A toy robot looks out through a clear blue visor that glows when its eye lamps flash. Datum: head's middle, seam plane; places are (sideways, up) in mm.

- Head shell: curved, 1.8 mm thick, with an opening 74 mm wide between 17 mm below and 19 mm above the middle. The visor goes in from behind and must not push out to the front.
- Fixing: four 2 mm plastic pegs on the shell's inside, at (0, 17.7), (±40.2, 2) and (0, −20.3). Their ends are formed over by heat.
- Lamps: two of 5 mm at (±17, 0), glued in from behind. Their 1 mm flanges face forward at 26 mm in front of the seam.
- Screw bosses of about 5 mm stand at (±28, 23).
- The lamps should light the whole visor, not show as two dots.
- Drops and prodding fingers; 200,000 a year.

Clear, coloured and hard to crack means polycarbonate, moulded in one piece.

The face follows the head's curve and stands 0.3 mm proud, with 0.1 mm of gap round it, so a small mismatch doesn't show as a sunken edge. Behind the shell a flange about 1.2 mm thick overlaps the opening by 1.6 mm. A push from the front loads the pegs, and a pull can't draw the visor out.

Four lugs of 4.8 mm on the flange have 2.2 mm holes for the pegs. The flange is cut away round the two screw bosses.

To spread the light, the back is broken into triangles of 4.4 mm that rise and fall. The wall varies from about 1.3 to 2.1 mm, so each facet bends the light differently while the outside stays smooth. The mould's core is spark-eroded there, which frosts the facets at no cost per piece.

The lamps can't stand at the brief's 26 mm. Their tips would end about 3 mm behind the facets, and facets tilted by 12° bend the light by only about 7°, so each lamp would show as a dot of about 6 mm. Even a 120° beam would reach only 3 × tan 60° = 5 mm to each side from there. The brief's 26 mm and its wholly lit visor exclude each other, and the visor is drawn for the light. It has no tubes to hold the lamps, as their smooth bores would carry light forward into a dot.

The lead engineer is asked to change the 26 mm to 5 mm, and the lamps to ones with a 120° beam. The designer of the deck that carries the propeller's motor is asked for two tabs under it, 8 mm wide and 1.5 mm thick, with their rear faces 5 mm in front of the seam. The lamps are glued from behind into 5.2 mm slots in the tabs, open below, and clear the motor by 2 mm. Until both agree, the lamps have no seat, and the visor's mould must wait.

The face curves back toward its ends: its farthest corners lie 23 mm to the side of a lamp and only 26 mm in front of the seam. The lamps' tips, 7.6 mm ahead of their flanges, then stand at 12.6 mm, and at the corners the light reaches (26 − 12.6) × tan 60° = 23 mm, which just covers them. Straight ahead of a lamp the face is 24 mm away. Its middle, 31 mm from both lamps, gets 2 × (24 / 31)² × cos² 33° = 0.8 times as much light where both reach it. In the upper half the propeller's motor, which hangs between the lamps, hides about half of that and leaves 0.4. The ends get about half as much as the face ahead of a lamp. The light thus fades slowly, over some 17 mm, and no dot stands out.

CAD program (CadQuery, mm):

```python
"""Visor."""

import math
import cadquery as cq

FRONT = -1
WALL = 1.8  # head and torso
DRAFT = 0.6  # bosses, ribs and bores
SHELL_DRAFT = 1.5
STATIONS = 25  # sections of a lofted hull
FIT = 0.1  # gap round a trapped piece
SCREW = (2.3, 8, 4.4, 1.9)
HEAD_END = 53
HEAD_HALF = ((0, 36, 40, 2), (11, 35.4, 39.3, 2), (22, 33.4, 37, 2), (36, 28.3, 31.2, 2), (46, 22.8, 24.1, 2), (HEAD_END, 17.9, 17.9, 2))
HEAD_ROWS = (*((-x, *rest) for x, *rest in HEAD_HALF[:0:-1]), *HEAD_HALF)
VISOR = ((0, -17), (36.7, -7), (37, 11), (27, 19), (22.8, 13.2), (0, 14.4))  # left half; top and bottom are arcs
VISOR_PEGS = ((0, 17.7), (-40.2, 2), (40.2, 2), (0, -20.3))
HEAD_SCREWS = ((-28, 23), (28, 23), (-39, -16), (39, -16))
LENS_PROUD, LENS_FLANGE, LENS_LAP, WINDOW_Y = 0.3, 1.2, 1.6, -30
FACET, FACET_DEPTH = 4.4, 0.45
PEG_D = 2


def slope(degrees):
    return math.tan(math.radians(degrees))


def running(lengths):
    """The distance covered at the start and after each length."""
    run = [0]
    for length in lengths:
        run.append(run[-1] + length)
    return run


def passed(marks, at):
    """How many of the rising marks lie at or before a place."""
    return sum(mark <= at for mark in marks)


def inset(points, by):
    """The polygon with each edge moved inward."""
    turn = math.copysign(1, sum(a[0] * b[1] - b[0] * a[1] for a, b in zip(points, (*points[1:], points[0]))))
    lines = []
    for a, b in zip(points, (*points[1:], points[0])):
        long = math.dist(a, b)
        nx, nz = -turn * (b[1] - a[1]) / long, turn * (b[0] - a[0]) / long
        lines.append((nx, nz, nx * a[0] + nz * a[1] + by))
    return [((c * e - b * f) / (a * e - b * d), (a * f - c * d) / (a * e - b * d)) for (a, b, c), (d, e, f) in zip((lines[-1], *lines), lines)]


def fore(u, v, w):
    """Outlines of pieces that are pulled along y are drawn in x and z."""
    return cq.Vector(u, w, v)


def pin(at, d, start, end, draft=DRAFT):
    """A round boss or hole of diameter d at start, narrowing toward end (widening, if the draft is negative)."""
    long = abs(end - start)
    return cq.Solid.makeCone(d / 2, d / 2 - long * slope(draft), long, fore(*at, start), fore(0, 0, end - start))


def stations(rows, wall=0.0, count=STATIONS):
    """Rows at even steps on curves through the given ones that never overshoot; with wall, those of the surface that far inside."""
    steps = [math.hypot(b[0] - a[0], max(abs(b[1] - a[1]), abs(b[2] - a[2]))) for a, b in zip(rows, rows[1:])]
    rates = [[(v - u) / h for u, v in zip(a, b)] for a, b, h in zip(rows, rows[1:], steps)]
    slopes = [rates[0], *([2 * p * q / (p + q) if p * q > 0 else 0 for p, q in zip(a, b)] for a, b in zip(rates, rates[1:])), rates[-1]]
    run, even = running(steps), []
    for i in range(count):
        k = min(passed(run, run[-1] * i / (count - 1)), len(steps)) - 1
        t, h = (run[-1] * i / (count - 1) - run[k]) / steps[k], steps[k]
        even.append([(1 + 2 * t) * (1 - t) ** 2 * a + t * (1 - t) ** 2 * h * p + t * t * (3 - 2 * t) * b + t * t * (t - 1) * h * q for a, b, p, q in zip(rows[k], rows[k + 1], slopes[k], slopes[k + 1])])
    out = []
    for i, (s, a, b, n) in enumerate(even):
        before, after = even[max(i - 1, 0)], even[min(i + 1, count - 1)]
        da, db = ((after[j] - before[j]) / (after[0] - before[0]) for j in (1, 2))
        along = wall * (da + db) / math.hypot(2, da + db)
        out.append((s + along, a - wall * math.hypot(1, da) + da * along, b - wall * math.hypot(1, db) + db * along, n))
    return out


def depth_at(rows, s, aside, wall=0.0):
    """How far from the parting a hull's surface lies."""
    even = stations(rows, wall)
    k = min(max(passed([r[0] for r in even], s), 1), len(even) - 1)
    _, a, b, n = (p + (q - p) * (s - even[k - 1][0]) / (even[k][0] - even[k - 1][0]) for p, q in zip(even[k - 1], even[k]))
    share = 1
    for _ in range(5):
        share = max(1 - (abs(aside) / (a - slope(SHELL_DRAFT) * b * share)) ** n, 0.01) ** (1 / n)
    return b * share


def hull(rows, side, wall=0.0):
    """Half of a smooth body lofted along x through rows of (place, half width, depth, fullness)."""
    sections = []
    for i, (s, a, b, n) in enumerate(stations(rows, wall)):
        tilt = slope(DRAFT + 0.1) * (2 * i / (STATIONS - 1) - 1) ** 9  # the end faces have draft

        def place(u, w):
            return cq.Vector(s - tilt * w, side * w, u)

        lean, fine = slope(SHELL_DRAFT) * b, []
        for k in range(401):
            cos, rise = math.cos(k * math.pi / 400), math.sin(k * math.pi / 400) ** (2 / n) if 0 < k < 400 else 0
            fine.append(place((a - lean * rise) * math.copysign(abs(cos) ** (2 / n), cos), b * rise))
        run = running((q - p).Length for p, q in zip(fine, fine[1:]))
        spots = [(passed(run, at := run[-1] * k / 14) - 1, at) for k in range(1, 14)]
        points = [fine[0], *(fine[i] + (fine[i + 1] - fine[i]) * ((at - run[i]) / (run[i + 1] - run[i])) for i, at in spots), fine[-1]]
        ways = [(place(-lean, way * b) - place(0, 0)).normalized() * (run[-1] / 14) for way in (1, -1)]
        curve = cq.Edge.makeSpline(points, tangents=ways, parameters=list(range(15)), scale=False)
        sections.append(cq.Wire.assembleEdges([curve, cq.Edge.makeLine(fine[-1], fine[0])]))
    return cq.Solid.makeLoft(sections)


def window(half, grow=0.0):
    """An opening toward the front, from the left half of its outline."""
    top, outlines = len(half) - 1, []
    for y in (-5, -50):
        points = [fore(x, z, y) for x, z in inset((*half, *((-x, z) for x, z in half[-2:0:-1])), (WINDOW_Y - y) * slope(1) - grow)]
        edges = [cq.Edge.makeThreePointArc(points[k - 1], points[k], points[k + 1]) if k in (0, top) else cq.Edge.makeLine(points[k], points[k + 1]) for k in range(len(points) - 1) if k != top - 1]
        outlines.append(cq.Wire.assembleEdges(edges))
    return cq.Solid.makeLoft(outlines, True)


def facets(half, depth):
    """The room behind a lens, roofed with small triangles; depth(x, z, wall) gives the skin."""
    rise, columns, low = FACET * math.sin(math.pi / 3), math.ceil(max(x for x, _ in half) / FACET) + 1, half[0][1] - 1
    rows = range(math.ceil((max(z for _, z in half) - low) / rise) + 1)

    def corner(i, j):
        x, z = (i + j % 2 / 2) * FACET, low + j * rise
        return fore(x, z, -depth(x, z, WALL - LENS_PROUD) + FACET_DEPTH * (0.6 - 1.8 * ((i + 2 * (j % 2)) % 3 == 0)))

    grid = [[corner(i, j) for i in range(-columns, columns + 1)] for j in rows]
    faces = []
    for j in rows[:-1]:
        a, b = (grid[j + 1], grid[j]) if j % 2 else (grid[j], grid[j + 1])
        faces += [corners for i in range(2 * columns) for corners in ((a[i], a[i + 1], b[i]), (a[i + 1], b[i + 1], b[i]))]
    rim = grid[0][:-1] + [row[-1] for row in grid[:-1]] + grid[-1][:0:-1] + [row[0] for row in grid[:0:-1]]
    foot = [cq.Vector(p.x, 1, p.z) for p in rim]
    faces += [(rim[k - 1], rim[k], foot[k], foot[k - 1]) for k in range(len(rim))] + [foot]
    shell = cq.Shell.makeShell([cq.Face.makeFromWires(cq.Wire.makePolygon(corners, close=True)) for corners in faces])
    return cq.Solid.makeSolid(shell).fix()


def head_depth(x, z, wall):
    return depth_at(HEAD_ROWS, x, z, wall)


def head_front_skin(wall):
    return hull(HEAD_ROWS, FRONT, wall)


def lug_y(at, depth):
    """The flat of a lens's lug, on which the peg is staked."""
    return 1.6 - round(depth(*at, WALL + LENS_FLANGE), 1)


half = VISOR
skin = head_front_skin
depth = head_depth
pegs = VISOR_PEGS
bosses = HEAD_SCREWS[:2]

face = cq.Workplane(obj=skin(-LENS_PROUD)).intersect(cq.Workplane(obj=window(half, -FIT)))

# the mould's core is spark-eroded here, to frost the facets
hollow = cq.Workplane(obj=facets(half, depth)).intersect(cq.Workplane(obj=window(half, -LENS_LAP)))

flange = cq.Workplane(obj=window(half, LENS_LAP)).cut(cq.Workplane(obj=skin(WALL + LENS_FLANGE)))
for at in pegs:
    flange = flange.union(cq.Workplane(obj=pin(at, 2.4 * PEG_D, lug_y(at, depth), -45, -DRAFT)))
flange = flange.intersect(cq.Workplane(obj=skin(WALL + 0.02)))
flange = flange.cut(cq.Workplane("XZ", origin=(0, -5, 0)).pushPoints(pegs).circle((PEG_D + 0.2) / 2).extrude(40))
for at in bosses:
    flange = flange.cut(cq.Workplane(obj=pin(at, 2 * SCREW[0] + 1, -5, -45, -DRAFT)))

whole = face.cut(cq.Workplane(obj=skin(WALL + 0.6))).union(flange).cut(hollow)

result = whole
```
